A robot-joint reducer has three of these shafts, 30,000 a year. A gear turns each one, and it makes two discs orbit in opposite phase. Heights z are along the shaft, from the housing flange.

- Discs: needle cages with a 26 mm bore run straight on the shaft, at z = -1 to -13 and -13 to -25. Throw 1.4 mm, opposed. Up to 27.6 kN each.
- Taper bearings: bore 17, cones 12 mm wide, starting at z = 0.5 and z = -26.5 and reaching outward. A 1.5 mm washer, bore 17.1, lies inside each.
- Gear: hub from z = 22.5 to 30, between two 16 mm shaft circlips. Its bore has a 10-tooth involute spline, module 1.5, 25 degrees, shift 0.2; one gap is only 7.5 mm deep from the axis.
- All three shafts must stand in the same phase as their gears.
- Torque 33 N m in an emergency stop.
- The arm's face is at z = 36.

Needles roll on the shaft itself, so the eccentrics need a hard skin over a tough core: 16MnCr5, turned from bar, carburised and ground.

Two 26 mm eccentrics stand 1.4 mm off the axis on opposite sides, with a waist between them. The journals are 17.01 mm for a press fit. Half-round undercuts let the grinding wheel run out, and end inside the washers' bores.

The spline is 16 mm over its teeth, so the front cone slides over it to its seat. An 11.5 mm neck gives the hob its run-out; at 33 N m it sees 16 T / (pi d^3) = 110 MPa.

One spline tooth, over the front eccentric, is topped to a radius of 7.4 mm to suit the gear's shallow gap. The gear then goes on at one angle only. Turned over it would still go on, with its rim 4.5 degrees out of phase, so its dished face must look toward the arm. Both eccentrics are milled from that tooth in one clamping and later ground from it, so all shafts share one phase. Centre holes at both ends hold the shaft for grinding.

CAD program (FreeCAD, mm):

```python
"""Crankshaft."""

import math
import FreeCAD as App
import Part
from FreeCAD import Vector

LEAD = 0.5  # lead-in of seats and bores
DRILL_POINT = 140
THROW = 1.4
STAGE_FRONT = -1
STAGE_HALF = 12  # room for one disc
STAGE_MIDDLE = STAGE_FRONT - STAGE_HALF
STAGE_REAR = STAGE_MIDDLE - STAGE_HALF
TAPER_BORE = 17
NEEDLE_BORE = 26
GEAR_W = 8
GEAR_FACE = 30.5
GEAR_BACK = GEAR_FACE - GEAR_W
GEAR_DISH = 0.5
SPLINE_MODULE, SPLINE_TEETH, SPLINE_SHIFT, SPLINE_ANGLE, SPLINE_D = 1.5, 10, 0.2, 25, 16
SPLINE_PLAY = 0.01  # across a tooth, at most: gears and cranks are gauged over pins after hardening, and paired
MASTER_R = 7.4  # the tooth over the front eccentric is topped, and one gap of the gear is as shallow, so the gear, with its dished face toward the arm, goes on in time or not at all
CRANK_FRONT = 35
SPLINE_START = 20
NECK_D, NECK_FILLET = 11.5, 1  # run-out for the hob
JOURNAL_D = TAPER_BORE + 0.01  # k6
JOURNAL_L = 12.5
CRANK_REAR = STAGE_REAR - JOURNAL_L
UNDERCUT_W = 1  # half-round run-out for the wheel, which ends inside the washer's bore
WAIST_D, WAIST_W = 21.5, 1.5  # between the eccentrics
CENTRE_PILOT, CENTRE_MOUTH, CENTRE_DEPTH = 3.15, 6.7, 7  # DIN 332 A
CLIP_T, CLIP_GROOVE, CLIP_SLOT = 1, 15.2, 1.1  # DIN 471, 16
HUB_FACE = GEAR_FACE - GEAR_DISH
CLIP_SLOTS = (GEAR_BACK - CLIP_T, HUB_FACE + CLIP_T - CLIP_SLOT)  # lower flanks of the two grooves; each circlip bears on the flank away from the gear, which has no end float


def polar(radius, angle):
    return Vector(radius * math.cos(math.radians(angle)), radius * math.sin(math.radians(angle)), 0)


def point_height(d, angle=DRILL_POINT):
    return d / 2 / math.tan(math.radians(angle / 2))


def half_section(*corners):
    """The section of a round piece, from corners (diameter, z); (diameter, z, True) is the middle of an arc between its neighbours."""
    points = [Vector(c[0] / 2, 0, c[1]) for c in corners]
    edges = []
    for k, corner in enumerate(corners):
        following = (k + 1) % len(corners)
        if len(corner) == 3:
            edges.append(Part.Arc(points[k - 1], points[k], points[following]).toShape())
        elif len(corners[following]) == 2:
            edges.append(Part.makeLine(points[k], points[following]))
    return Part.Face(Part.Wire(edges))


def revolved(section):
    return section.revolve(Vector(0, 0, 0), Vector(0, 0, 1), 360)


def hole(*corners):
    """The room of a stepped hole along z, from the corners (diameter, z) of its wall."""
    ends = [(0, z) for d, z in (corners[-1], corners[0]) if d]
    return revolved(half_section(*corners, *ends))


def involute_flank(module, teeth, shift, angle, tip_d, thinner=0.0, root_clear=0.0):
    """One flank of the tooth on +x, root to tip, as (radius, angle)."""
    pressure = math.radians(angle)
    pitch_r = module * teeth / 2
    base_r, root_r = pitch_r * math.cos(pressure), pitch_r + module * (shift - 1.25) + root_clear
    half = (module * (math.pi / 2 + 2 * shift * math.tan(pressure)) - thinner) / (2 * pitch_r) + math.tan(pressure) - pressure
    start = max(base_r, root_r + 0.2)
    radii = [start + (tip_d / 2 - start) * (k / 6) ** 1.5 for k in range(7)]
    flank = [(r, math.degrees(half - math.tan(math.acos(base_r / r)) + math.acos(base_r / r))) for r in radii]
    return [(root_r, flank[0][1]), *flank]


def toothed(teeth, flank):
    """The outline of a wheel with a tooth on +x."""
    pitch = 360 / teeth
    (root_r, root_a), (tip_r, tip_a) = flank[0], flank[-1]
    edges = []
    for a in (k * pitch for k in range(teeth)):
        for side in (-1, 1):
            points = [polar(r, a + side * half) for r, half in flank]
            edges.append(Part.makeLine(points[0], points[1]))
            curve = Part.BSplineCurve()
            curve.interpolate(points[1:])
            edges.append(curve.toShape())
        edges.append(Part.Arc(polar(tip_r, a - tip_a), polar(tip_r, a), polar(tip_r, a + tip_a)).toShape())
        edges.append(Part.Arc(polar(root_r, a + root_a), polar(root_r, a + pitch / 2), polar(root_r, a + pitch - root_a)).toShape())
    return Part.Face(Part.Wire(Part.sortEdges(edges)[0]))


SPLINE_FLANK = involute_flank(SPLINE_MODULE, SPLINE_TEETH, SPLINE_SHIFT, SPLINE_ANGLE, SPLINE_D + 2 * LEAD, SPLINE_PLAY)

journal_end = STAGE_FRONT + JOURNAL_L
grooves = [c for z in CLIP_SLOTS for c in ((SPLINE_D, z), (CLIP_GROOVE, z), (CLIP_GROOVE, z + CLIP_SLOT), (SPLINE_D, z + CLIP_SLOT))]
cone = point_height(CENTRE_MOUTH - CENTRE_PILOT, 60)

crank = revolved(half_section(
    (0, SPLINE_START), (SPLINE_D, SPLINE_START), *grooves,
    (SPLINE_D, CRANK_FRONT - LEAD), (SPLINE_D - 2 * LEAD, CRANK_FRONT), (0, CRANK_FRONT)))
crank = crank.common(toothed(SPLINE_TEETH, SPLINE_FLANK).extrude(Vector(0, 0, CRANK_FRONT + LEAD)))
# the master tooth
crank = crank.cut(Part.makeBox(SPLINE_D, SPLINE_D, CRANK_FRONT, Vector(MASTER_R, -SPLINE_D / 2, SPLINE_START)))

# journals and neck
fillet_mid = NECK_FILLET * (1 - math.sqrt(0.5))
journals = revolved(half_section(
    (0, CRANK_REAR), (JOURNAL_D - 2 * LEAD, CRANK_REAR), (JOURNAL_D, CRANK_REAR + LEAD),
    # the undercuts
    (JOURNAL_D, STAGE_REAR - UNDERCUT_W), (JOURNAL_D - UNDERCUT_W, STAGE_REAR - UNDERCUT_W / 2, True), (JOURNAL_D, STAGE_REAR),
    (WAIST_D + WAIST_W, STAGE_REAR),
    # the waist
    (WAIST_D + WAIST_W, STAGE_MIDDLE - WAIST_W / 2), (WAIST_D, STAGE_MIDDLE, True), (WAIST_D + WAIST_W, STAGE_MIDDLE + WAIST_W / 2),
    (WAIST_D + WAIST_W, STAGE_FRONT),
    (JOURNAL_D, STAGE_FRONT), (JOURNAL_D - UNDERCUT_W, STAGE_FRONT + UNDERCUT_W / 2, True), (JOURNAL_D, STAGE_FRONT + UNDERCUT_W),
    (JOURNAL_D, journal_end - LEAD), (JOURNAL_D - 2 * LEAD, journal_end),
    (NECK_D + 2 * NECK_FILLET, journal_end), (NECK_D + 2 * fillet_mid, journal_end + fillet_mid, True), (NECK_D, journal_end + NECK_FILLET),
    (NECK_D, SPLINE_START), (0, SPLINE_START)))
crank = crank.fuse(journals).removeSplitter()

for side in (1, -1):  # the eccentrics, inner raceways of the needles
    inner, outer = STAGE_MIDDLE + side * WAIST_W / 2, STAGE_MIDDLE + side * STAGE_HALF
    eccentric = hole((NEEDLE_BORE, inner), (NEEDLE_BORE, outer - side * LEAD), (NEEDLE_BORE - 2 * LEAD, outer))
    crank = crank.fuse(eccentric.translated(Vector(side * THROW, 0, 0))).removeSplitter()

for end, way in ((CRANK_FRONT, -1), (CRANK_REAR, 1)):
    crank = crank.cut(hole((CENTRE_MOUTH, end), (CENTRE_PILOT, end + way * cone), (CENTRE_PILOT, end + way * CENTRE_DEPTH),
                           (0, end + way * (CENTRE_DEPTH + point_height(CENTRE_PILOT)))))

result = crank.removeSplitter()
Part.show(result)
```
